This part closes a pocket quadcopter from below, houses its battery and stops its opening arms. Datum: body centre, floor z = 0, rear toward +y.

The upper shell's edge is at z 10.7. Its four pivot posts stand 24 mm out on the diagonals, 2.8 mm across, ending at z 9.6 and cored for 1.4 mm screws. Two more screws go up at ±(12.8, 6.8), through a board whose underside is at z 12.4.

Around each post turns a hub, 8.5 mm across with its underside at z 10.1. A lug on it, out to 5.85 mm radius, must stop at 34° clockwise from the diagonal, seen from above. A 10 N push acts 15.6 mm from the pivot. Two motor leads come down from each hub and go inward.

A folded arm stops against the upper shell's edge, which this part must back from inside against the same push. The upper shell's charge port, 4.6 mm wide at x -5.5 in the rear wall, runs down to that edge and must be closed up to the board. Two lamps on the board, at ±(12.8, -7.3), must show from below.

The cell is 18 x 27 x 7 mm, with its top at z 9.8. Cooling air must enter here. Quantity: 120,000 a year.

A tray with four lobes covers all of this in one ABS injection moulding, drawn without slides.

The tray is 22 x 29.7 mm and its underside is 1.3 mm above the floor. Three cradle ribs hold the cell 0.5 mm off the tray's own floor, 18.6 mm apart at the sides, so air from four floor slots can pass under and beside it.

Each lobe has 1 mm of plastic between screw head and post. The screw pulls the lobe against the post's end; the lobe's face stays 0.1 mm below the hub, which remains free.

The push makes 10 x 15.6 = 156 N mm. At a mean radius of 5.1 mm, that is 31 N on the stop. A curved guard, 1.6 mm thick, takes it on a radial end face, so the force runs along the guard. A 0.7 mm fillet eases its root, and a web carries the torque into the flange. The leads lie in a trough in each lobe.

CAD program (build123d, mm):

```python
"""Lower shell."""

import math
from functools import cache
from build123d import *

PIVOT = 24                      # body centre to fold pivot, on the diagonal
CORNERS = {"rear left": 45, "rear right": 135, "front right": 225, "front left": 315}
WALL = 1
DRAFT = 1
LEAN = math.tan(math.radians(DRAFT))
Z_SKIRT = 10.7
Z_LEDGE = 14.8
Z_DECK = 18
WAIST, WAIST_ANGLE = 14.5, 13   # the skirt is a shallow V on each side
FOLD_FLAT = 16.1                # flat that a folded arm lies along
DECK_Y = 15.3
DECK_HALF = 11.6
PORT_X, PORT_W, Z_PORT = -5.5, 4.6, 16.8            # charge port in the upper shell's rear wall
HUB_R = 4.25
HUB_GAP = 0.15
Z_HUB_BOTTOM = 10.1
END_FLOAT = 0.1                 # above and below the hub
Z_CUP = Z_HUB_BOTTOM - END_FLOAT
Z_RING = 17.6
POST_R = 1.4
Z_POST = 9.6
GUARD_R, Z_GUARD, Z_GUARD_TOP, GUARD_FROM = 6, 11.2, 14.2, 208
CUP_R, Z_CUP_BOTTOM, Z_CUP_EDGE = 4.85, 7.4, 8.9
GUARD_BASE_R = 5.8              # the guard stands on its lobe with its full thickness
GUARD_ROOT, STOP_ROOT = 0.7, 0.7        # the bevel inside the guard and the fillet under its stop face, which the hub and its lug clear
STOP_AT = -34                   # the open stop's face is radial, so that the hub's lug pushes along the guard, not outward
TRAY_W, TRAY_FRONT, Z_TRAY, TRAY_CORNER = 22, -14.3, 1.3, 1.4
TRAY_REAR = 15.4
TRAY_Y = (TRAY_FRONT + TRAY_REAR) / 2
Z_FLANGE, FLANGE_INSET = Z_SKIRT - WALL, 0.25
VENTS, VENT_L, VENT_W = (-10.4, -6.8, 6.8, 10.4), 13, 1.6
CRADLES, INLET = (-8.6, 0, 8.6), (12.3, 0)                  # the cell's ribs, and the air inlet in the flange
CLEAR_R = 0.8
HEAD_ROOM_R = 1.5
Z_PIVOT_SCREW, Z_BOARD_SCREW = Z_POST - WALL, Z_FLANGE - 0.3
HEAD_PAD_R = 2.9                # a board screw's head bears on a pad, so that its tip stays clear of the upper shell's sloping flank
Z_BOARD = 12.4
BOSS_OUT, BOSS_ASIDE = 12.8, 6.8
BOARD_SCREWS = [(BOSS_OUT, BOSS_ASIDE), (-BOSS_OUT, -BOSS_ASIDE)]
LAMPS = [(BOSS_OUT, -7.3), (-BOSS_OUT, 7.3)]
CELL_W = 18
CELL_L = 27
Z_CELL = 2.8
CELL_PLAY = 0.6


def polar(r, angle):
    return r * math.cos(math.radians(angle)), r * math.sin(math.radians(angle))


def corner(angle):
    """A pivot's own frame: x runs out along the open arm."""
    return Rot(0, 0, angle) * Pos(PIVOT, 0, 0)


PIVOTS = [corner(angle) for angle in CORNERS.values()]


def section(points, plane=Plane.XZ):
    with BuildSketch(plane) as sketch:
        Polygon(*points, align=None)
    return sketch.sketch


def spun(profile, x=0):
    """A solid of revolution from (r, z) points, about an upright axis at x."""
    with BuildPart() as part:
        revolve(section([(x + r, z) for r, z in profile]), Axis((x, 0, 0), (0, 0, 1)))
    return part.part


def sector(profile, start, end):
    """A part of a solid of revolution from (r, z) points, between two bearings."""
    with BuildPart() as part:
        revolve(section(profile, Plane.XZ.rotated((0, 0, start))), Axis.Z, end - start)
    return part.part


def peg(r, z0, z1, lean=LEAN, x=0):
    """A cone of radius r at z0 that narrows toward z1."""
    return spun([(0, z0), (r, z0), (r - lean * abs(z1 - z0), z1), (0, z1)], x)


def block(x0, x1, y0, y1, z0, z1, draft=DRAFT, round_by=0):
    """A block of that plan at z0 that narrows toward z1; a negative draft widens it."""
    height = abs(z1 - z0)
    wide, narrow, flare = (z0, z1, 0) if draft >= 0 else (z1, z0, 2 * height * math.tan(math.radians(-draft)))
    with BuildPart() as upright:
        with BuildSketch() as plan:
            Rectangle(abs(x1 - x0) + flare, abs(y1 - y0) + flare)
            if round_by:
                fillet(plan.vertices(), round_by)
        extrude(amount=height, taper=abs(draft))
    with BuildPart() as part:
        with Locations(((x0 + x1) / 2, (y0 + y1) / 2, wide)):
            add(upright.part, rotation=(0 if narrow > wide else 180, 0, 0))
    return part.part


def facet(reach, z, bearing, slope):
    """A plane that falls by slope toward bearing, and lies reach from the centre at height z."""
    return Plane((*polar(reach, bearing), z), z_dir=(*polar(math.sin(math.radians(slope)), bearing), math.cos(math.radians(slope))))


def quarter(facets, inset, z0, z1):
    """A quarter of the body about +x, cut to its facets."""
    upright = 90 - DRAFT
    sides = [facet(WAIST * math.cos(math.radians(WAIST_ANGLE)), Z_LEDGE, side * (45 + WAIST_ANGLE), upright) for side in (1, -1)]
    tip = PIVOT - 2
    with BuildPart() as part:
        extrude(section([(0, 0), (tip, -tip), (tip, tip)], Plane.XY.offset(z0)), z1 - z0)
        for plane in [*sides, facet(FOLD_FLAT, Z_LEDGE, 45, upright), *facets]:
            split(bisect_by=plane.offset(-inset), keep=Keep.BOTTOM)
    return part.part


@cache
def skirt(inset, z0, z1):
    with BuildPart() as part:
        with PolarLocations(0, 4, 45):
            add(quarter([], inset, z0, z1))
        add(block(-DECK_HALF + inset, DECK_HALF - inset, 0, DECK_Y - inset + LEAN * (Z_DECK - z0), z0, z1))
    return part.part


def tray(inset, z_top):
    grow = LEAN * (z_top - Z_FLANGE) - inset
    with BuildPart() as part:
        add(block(-TRAY_W / 2 - grow, TRAY_W / 2 + grow, TRAY_FRONT - grow, TRAY_REAR + grow, z_top, Z_TRAY + inset, round_by=TRAY_CORNER + grow))
        fillet(part.edges().group_by(Axis.Z)[0], 0.9 - inset * 0.7)
    return part.part


def guard_ends():
    """Cuts both ends of a guard. The stop face leans away, so that the hub's lug bears at its root, and the guard's base runs on under it."""
    with BuildPart() as stop:
        add(block(0, 8, 0.065, 8, Z_CUP, Z_RING, -2 * DRAFT))
        fillet(stop.edges().filter_by(Axis.X).group_by(Axis.Z)[0].sort_by(Axis.Y)[0], STOP_ROOT)
    with BuildPart() as part:
        add(stop.part, rotation=(0, 0, STOP_AT))
        with Locations(Pos(-PIVOT, 0, 0) * Rot(0, 0, -45 - WAIST_ANGLE)):
            add(block(0, WAIST * math.cos(math.radians(WAIST_ANGLE)) + 0.2, 0, 30, Z_SKIRT, Z_RING, -0.6))
    return part.part


@cache
def cup():
    """The round lobe under a hub, the trough that joins it to the tray, and the guard that stops the open arm."""
    profile = [(3, Z_CUP_EDGE), (CUP_R - 0.02, Z_CUP_EDGE), (GUARD_BASE_R, Z_CUP - 0.1), (GUARD_R, Z_GUARD), (GUARD_R - 0.05, Z_GUARD_TOP - 0.3), (GUARD_R - 0.35, Z_GUARD_TOP), (3, Z_GUARD_TOP)]
    with BuildPart() as guard:
        add(sector(profile, GUARD_FROM, 370 + STOP_AT))
        add(guard_ends(), mode=Mode.SUBTRACT)
    with BuildPart() as part:
        add(spun([(0, Z_CUP_BOTTOM), (3, Z_CUP_BOTTOM), (CUP_R - 0.02, Z_CUP_EDGE), (CUP_R, Z_FLANGE), (CUP_R, Z_CUP), (0, Z_CUP)]))
        add(block(-10.5, -2, -2.1, 2.1, Z_CUP, Z_CUP_BOTTOM + 0.4))
        add(block(-8.4, -1, -4, 4, Z_CUP, Z_CUP_EDGE + 0.05))       # web that carries the stops' torque into the flange
        add(guard.part)
    return part.part


def cradle():
    """A rib across the tray's floor and up both walls, where it ends in ramps."""
    half, floor = (CELL_W + CELL_PLAY) / 2, Z_TRAY + WALL
    side = [(half, Z_CELL), (half + 0.06, Z_CELL + 3.5), (TRAY_W / 2 - WALL + 0.1, Z_FLANGE)]
    with BuildPart() as part:
        add(block(-TRAY_W / 2, TRAY_W / 2, -0.5, 0.5, floor, Z_FLANGE, 0.6))
        extrude(section([*side, *[(-x, z) for x, z in reversed(side)]]), 1, both=True, mode=Mode.SUBTRACT)
    return part.part


@cache
def lower_room():
    """All that is hollow in the lower shell, open to above."""
    floor, room = Z_TRAY + WALL, HUB_R + HUB_GAP
    with BuildPart() as mouth:      # leads the cell's ends in
        end = CELL_L / 2
        extrude(section([(-end, Z_SKIRT - 1.4), (end, Z_SKIRT - 1.4), (end + 0.7, Z_SKIRT), (-end - 0.7, Z_SKIRT)], Plane.YZ), (CELL_W + CELL_PLAY) / 2, both=True)
        add(block(PORT_X - PORT_W / 2, PORT_X + PORT_W / 2, 12, 18, Z_SKIRT - 2, Z_SKIRT), mode=Mode.SUBTRACT)      # the sill stands here, and has its own lead-in
    with BuildPart() as way:
        extrude(section([(-2.15, Z_SKIRT), (-2.2, 9.6), (-3.1, 8.8), (-5.6, 8.8), (-8.2, Z_SKIRT)]), 1.1, both=True)      # the leads' trough
        add(spun([(0, Z_POST), (POST_R + 0.03, Z_POST), (POST_R + 0.15, Z_CUP), (0, Z_CUP)]))       # the post's pilot
        add(peg(CLEAR_R, Z_POST, Z_PIVOT_SCREW))
        add(spun([(0, Z_CUP), (room - GUARD_ROOT, Z_CUP), (room, Z_CUP + GUARD_ROOT), (room + 0.06, Z_GUARD_TOP), (0, Z_GUARD_TOP)]))
    with BuildPart() as part:
        add(tray(WALL, Z_BOARD))
        with Locations((0, TRAY_Y, 0)):
            add(mouth.part)
            # The cell lies in three cradles, with air under it and beside it
            with Locations(*[(0, y) for y in CRADLES]):
                add(cradle(), mode=Mode.SUBTRACT)
        with BuildSketch(Plane.XY.offset(floor)):
            with Locations(*[(0, TRAY_Y + y) for y in VENTS]):
                SlotOverall(VENT_L, VENT_W)
        extrude(amount=-WALL)
        with Locations(*PIVOTS):
            add(way.part)
    return part.part


@cache
def make_lower_shell():
    with BuildPart() as lips:
        add(skirt(WALL + 0.1, Z_SKIRT, Z_SKIRT + 0.9))
        add(skirt(2 * WALL + 0.1, Z_SKIRT, Z_SKIRT + 0.9), mode=Mode.SUBTRACT)
        with BuildPart(mode=Mode.INTERSECT):
            add(block(-17, 17, -5.4, -2.6, Z_SKIRT, Z_BOARD))
            add(block(-12, -10, 12, 18, Z_SKIRT, Z_BOARD))
            add(block(8.5, 11.5, -18, -12, Z_SKIRT, Z_BOARD))
    with BuildPart() as sill:       # closes the port under the board
        add(skirt(FLANGE_INSET + 0.05, Z_SKIRT, Z_BOARD - 0.1))
        add(skirt(FLANGE_INSET + 0.05 + WALL, Z_SKIRT, Z_BOARD - 0.1), mode=Mode.SUBTRACT)
        add(block(PORT_X - PORT_W / 2 + 0.1, PORT_X + PORT_W / 2 - 0.1, 12, 18, Z_SKIRT, Z_PORT), mode=Mode.INTERSECT)
        ramp = [(TRAY_REAR - WALL, Z_BOARD - 0.9), (TRAY_REAR - WALL + 0.45, Z_BOARD), (TRAY_REAR - WALL, Z_BOARD)]
        extrude(section(ramp, Plane.YZ.offset(PORT_X)), PORT_W, both=True, mode=Mode.SUBTRACT)
    # Behind each folded stop a block backs the skirt's free edge
    with BuildPart() as backing:
        with Locations(*PIVOTS):
            add(block(-6.9, -3.5, 1.4, 4.5, Z_SKIRT, Z_BOARD - 0.3))
            add(block(-8.1, -3.5, 2.4, 6, Z_SKIRT, Z_BOARD - 0.3))
        add(skirt(WALL + 0.08, Z_SKIRT, Z_BOARD), mode=Mode.INTERSECT)
        add(block(WALL - TRAY_W / 2 - 0.1, TRAY_W / 2 - WALL + 0.1, -18, 18, Z_SKIRT, Z_BOARD, -DRAFT), mode=Mode.SUBTRACT)      # clear of the cell's way
    with BuildPart() as shell:
        add(skirt(FLANGE_INSET, Z_FLANGE, Z_SKIRT))
        add(tray(0, Z_FLANGE))
        add(block(-TRAY_W / 2, TRAY_W / 2, 0, TRAY_REAR, Z_FLANGE, Z_SKIRT))
        with Locations(*PIVOTS):
            add(cup())
        add(lips.part)
        add(backing.part)
        add(sill.part)
        with Locations(*BOARD_SCREWS):
            add(peg(1.75, Z_SKIRT, Z_BOARD))
            add(peg(HEAD_PAD_R, Z_FLANGE, Z_BOARD_SCREW))
            add(peg(CLEAR_R, Z_BOARD, Z_BOARD_SCREW), mode=Mode.SUBTRACT)
        add(lower_room(), mode=Mode.SUBTRACT)
        with Locations(*PIVOTS):
            add(peg(HEAD_ROOM_R, Z_CUP_BOTTOM, Z_PIVOT_SCREW), mode=Mode.SUBTRACT)
        with BuildSketch(Plane.XY.offset(Z_FLANGE)):        # lamp windows and air inlet
            with Locations(*LAMPS):
                SlotOverall(2.6, 1.4, rotation=90)
            with Locations(INLET):
                SlotOverall(4.6, 1.6, rotation=90)
        extrude(amount=WALL, mode=Mode.SUBTRACT)
    return shell.part


result = make_lower_shell()
```
